- Floor of a delivery robot of 75 kg loaded: running gear below, everything else above. 50 a year, on wet restaurant floors.
- Datum: middle of the drive axle; x across, y rearward. Underside 70 mm above the floor.
- Covers' inner faces: x ±246, y −141 and 394; corners R38 front, R58 rear.
- Wheels 165 x 46 at x ±217, y 0; 92 mm brakes inboard to x ±168.
- Rockers 30 wide at x ±145 swing about y −36. Their stops land on the plate at y −71 and 40; their noses, 30 x 26, pass through at y −110.
- Rear castors need 108 mm wells at (±179, 290).
- M6: (±196, −106/112), (±131, 364), (±119, −50/−22), (±132, 72/152), (±154/±204, 216/364).
- M5 pillars: (±117, −132.5), (±230, −122.5), (±237.5, 113).
- Electrical units: M4 screws from above.
- Floor sensors: the front two look out through 20 x 30 windows at (±66, −120); the rear two screw into M12 x 1 at (±105, 378).
- Light strip below: its lead passes a 12 mm grommet hole at (39.5, −125).
- A gutter under the covers' seam ends above (±227, 127): 10 mm drains there.
- Upward loads: 255 N at each rocker pivot, 113 N at each rear castor; three times that on bumps.

Nearly all of this part is holes and cut-outs in the right places, so I make it one flat sheet and let the laser set every position. A welded frame would need a jig and would still have to be drilled.

I choose 4 mm S355. It is stiff, its weight lies low, and it takes M4 threads of more than five pitches, so the electrical units need no nuts below. The outline is 490 x 533 mm, 1 mm inside the covers.

Each wheel gets an open bay from x = 189 mm outward. From it a slot runs inward to x = 128 mm, 2 mm beside the rocker, with a wider step for the brake. Between this slot and the 50 mm hole for the rocker's nose a strip 31 mm wide remains, where the front stop lands. Powder coat keeps mop water off the steel.

The model, in build123d:

```python
"""Bottom plate. z = 0 is its underside, 12.5 mm below the middle of the drive axle."""

import math
from build123d import *

SIDES = (-1, 1)
CLEAR = {3: 3.4, 4: 4.5, 5: 5.5, 6: 6.6, 8: 9}  # clearance holes
GROMMET_HOLE = 12
SKIN_T = 2
BASE_HALF, BASE_FRONT, BASE_CORNER_R = 248, -143, 40
SKIRT_BACK, SKIRT_CORNER_R = 396, 60
PILLAR_AF = 17
PILLAR_X = 117
PILLAR_CORNER = 42
WING_PILLAR_Y = 113
ANGLE_HOLE = 21
ANGLE_X = 80
ANGLE_Y = 143
PLATE_T = 4
PLATE_PLAY = 1
DRAIN_AT, DRAIN_D = (227, 127), 10  # under each end of the gutter
GIRDER_AT = (196, 3)
GIRDER_SPAN = 218
GIRDER_POSTS = [(GIRDER_AT[0], GIRDER_AT[1] + side * GIRDER_SPAN / 2) for side in SIDES]
REAR_POST_AT = (131, 364)
BULKHEAD_AT = (132, 112)
BULKHEAD_SCREW_PITCH = 80
FRONT_CASTOR_Y, FRONT_WELL_D, REAR_CASTOR_AT, REAR_WELL_D = -110, 50, (179, 290), 108
BRIDGE_SCREWS = (50, 148)
TYRE_D = 165
TYRE_W = 46
TRACK = 434
PIVOT_Y = -36
BUSH_T = 1
CARRIER_X = 145
CARRIER_W = 30
CARRIER_SLOT = (-54, 30)  # the bottom plate's edges before and behind it
BLOCK = (20, 44, 30)
BLOCK_SCREW_PITCH = 28
BLOCK_X = CARRIER_X - CARRIER_W / 2 - BUSH_T - BLOCK[0] / 2
BATTERY_Y = 276
HOLDER_SCREWS = (200, 142)
HOLDER_WINDOW = (210, 110)
HATCH_SCREWS = (258, 64)
DRIVER_Y = 12
DRIVER_SCREWS = (141, 60)
SHELF_Y = -31
SHELF_SCREWS = (174, 152)
BOARD_AT = (59, -32)
BOARD_PLUGS = {"hood": (-23, 56), "supply": (-3, 56), "contactor": (12, 56), "converter": (29, 56),
               "left rear floor": (-42, 36), "right rear floor": (42, 36), "computer": (-42, -22),
               "driver": (-31, -56), "light": (-19.5, -56), "bumper": (-10.5, -56), "left floor": (0.5, -56), "left brake": (11, -56),
               "right brake": (20.5, -56), "right floor": (31.5, -56)}
CONVERTER_AT = (178, 162)
CONVERTER_SCREWS = (64, 44)
CONTACTOR_AT = (5, 142)
CONTACTOR_SCREW_PITCH = 58
FUSE_X = {"main": -36, "logic": -66, "release": -96, "charge": 60, "diode": 88}
FUSE_Y = 142
FUSE_SCREW_PITCH = 66
SENSOR_BRACKET_AT = (66, -75)
SENSOR_BRACKET_W = 26
SENSOR_WINDOW = (20, 30)
SENSOR_WINDOW_Y = -120
REAR_FLOOR_SENSOR_AT = (105, 378)
FRONT_RISER_Y = -125


def grid(pitch, centre=(0, 0)):
    """The four corners of a hole pattern."""
    return [(centre[0] + i * pitch[0] / 2, centre[1] + j * pitch[1] / 2) for i in SIDES for j in SIDES]


def both(points):
    """Points of the right side, with their like on the left."""
    return [(side * x, y) for side in SIDES for x, y in points]


CORNER = (BASE_HALF - BASE_CORNER_R, BASE_FRONT + BASE_CORNER_R)
CORNER_REACH = math.sqrt((BASE_CORNER_R - SKIN_T) ** 2 - PILLAR_AF**2 / 12) - PILLAR_AF / 2
PILLARS = [(side * x, y, 90 + side * (turn - 90), screws) for side in SIDES for x, y, turn, screws in (
    (PILLAR_X, BASE_FRONT + SKIN_T + PILLAR_AF / 2, -90, 1),
    (CORNER[0] + CORNER_REACH * math.cos(math.radians(PILLAR_CORNER)), CORNER[1] - CORNER_REACH * math.sin(math.radians(PILLAR_CORNER)),
     -PILLAR_CORNER, 1),
    (BASE_HALF - SKIN_T - PILLAR_AF / 2, WING_PILLAR_Y, 0, 2))]
POSTS, REAR_POSTS = both(GIRDER_POSTS), both([REAR_POST_AT])
PIVOT_POSTS = both([(BLOCK_X, PIVOT_Y + side * BLOCK_SCREW_PITCH / 2) for side in SIDES])
BRIDGE_HOLES = both(grid(BRIDGE_SCREWS, REAR_CASTOR_AT))
BULKHEAD_HOLES = both([(BULKHEAD_AT[0], BULKHEAD_AT[1] + side * BULKHEAD_SCREW_PITCH / 2) for side in SIDES])
HOLDER_HOLES, HATCH_HOLES = (grid(pitch, (0, BATTERY_Y)) for pitch in (HOLDER_SCREWS, HATCH_SCREWS))
SENSOR_BRACKET_SCREWS = [(side * SENSOR_BRACKET_W / 4, ANGLE_HOLE) for side in SIDES]
SENSOR_BRACKET_HOLES = both([(SENSOR_BRACKET_AT[0] + x, SENSOR_BRACKET_AT[1] + y) for x, y in SENSOR_BRACKET_SCREWS])
LIGHT_LEAD = (BOARD_AT[0] + BOARD_PLUGS["light"][0], FRONT_RISER_Y)
SHELF_HOLES = grid(SHELF_SCREWS, (0, SHELF_Y))
DRIVER_HOLES = grid(DRIVER_SCREWS, (0, DRIVER_Y))
POWER_HOLES = grid(CONVERTER_SCREWS, CONVERTER_AT) + [(x, y + side * pitch / 2)
                                                      for (x, y), pitch in ((CONTACTOR_AT, CONTACTOR_SCREW_PITCH),
                                                                            *[((x, FUSE_Y), FUSE_SCREW_PITCH) for x in FUSE_X.values()])
                                                      for side in SIDES]
ANGLE_HOLES = both([(ANGLE_X, SKIRT_BACK - SKIN_T - ANGLE_HOLE), (BASE_HALF - SKIN_T - ANGLE_HOLE, ANGLE_Y)])
PLATE_TAPS = {4: SHELF_HOLES + DRIVER_HOLES + POWER_HOLES + ANGLE_HOLES + HOLDER_HOLES + SENSOR_BRACKET_HOLES,
              12: both([REAR_FLOOR_SENSOR_AT])}


def outline(*corners):
    """A sketch through corners (x, y) or (x, y, radius)."""
    ends = []
    for k, corner in enumerate(corners):
        here, radius = Vector(*corner[:2]), corner[2] if len(corner) > 2 else 0
        back, on = ((Vector(*corners[j][:2]) - here).normalized() for j in (k - 1, (k + 1) % len(corners)))
        half = math.radians(back.get_angle(on)) / 2
        reach = radius / math.tan(half)
        ends.append((here + back * reach, here + (back + on).normalized() * (radius / math.sin(half) - radius), here + on * reach)
                    if radius else (here,))
    with BuildSketch() as sketch:
        with BuildLine():
            for before, corner in zip(ends[-1:] + ends, ends):
                Line(before[-1], corner[0])
                if len(corner) > 1:
                    ThreePointArc(*corner)
        make_face()
    return sketch.sketch


half, wheel_x, wheel_y = BASE_HALF - SKIN_T - PLATE_PLAY, TRACK / 2 - TYRE_W / 2 - 5, TYRE_D / 2 + 6
inner_x, brake_x, (near, far) = CARRIER_X - CARRIER_W / 2 - 2, CARRIER_X + CARRIER_W / 2 + 3, CARRIER_SLOT
well = [(half, -wheel_y, 3), (wheel_x, -wheel_y, 5), (wheel_x, near, 3), (inner_x, near, 2), (inner_x, far, 2), (brake_x, far, 2),
        (brake_x, -near, 5), (wheel_x, -near, 3), (wheel_x, wheel_y, 5), (half, wheel_y, 3)]
inset = SKIN_T + PLATE_PLAY
right = [(half, BASE_FRONT + inset, BASE_CORNER_R - inset), *well, (half, SKIRT_BACK - inset, SKIRT_CORNER_R - inset)]
holes = [(CLEAR[6], POSTS + REAR_POSTS + PIVOT_POSTS + BULKHEAD_HOLES + BRIDGE_HOLES), (CLEAR[5], [p[:2] for p in PILLARS]),
         (FRONT_WELL_D, both([(CARRIER_X, FRONT_CASTOR_Y)])), (REAR_WELL_D, both([REAR_CASTOR_AT])), (GROMMET_HOLE, [LIGHT_LEAD]),
         (DRAIN_D, both([DRAIN_AT])), *PLATE_TAPS.items()]
with BuildPart() as part:
    with BuildSketch():
        add(outline(*right, *[(-x, y, r) for x, y, r in right[::-1]]))
        for d, places in holes:
            with Locations(*places):
                Circle(d / 2, mode=Mode.SUBTRACT)
        for size, places in ((HOLDER_WINDOW, [(0, BATTERY_Y)]), (SENSOR_WINDOW, both([(SENSOR_BRACKET_AT[0], SENSOR_WINDOW_Y)]))):
            with Locations(*places):
                RectangleRounded(*size, 5, mode=Mode.SUBTRACT)
    extrude(amount=PLATE_T, dir=(0, 0, 1))

result = part.part
```
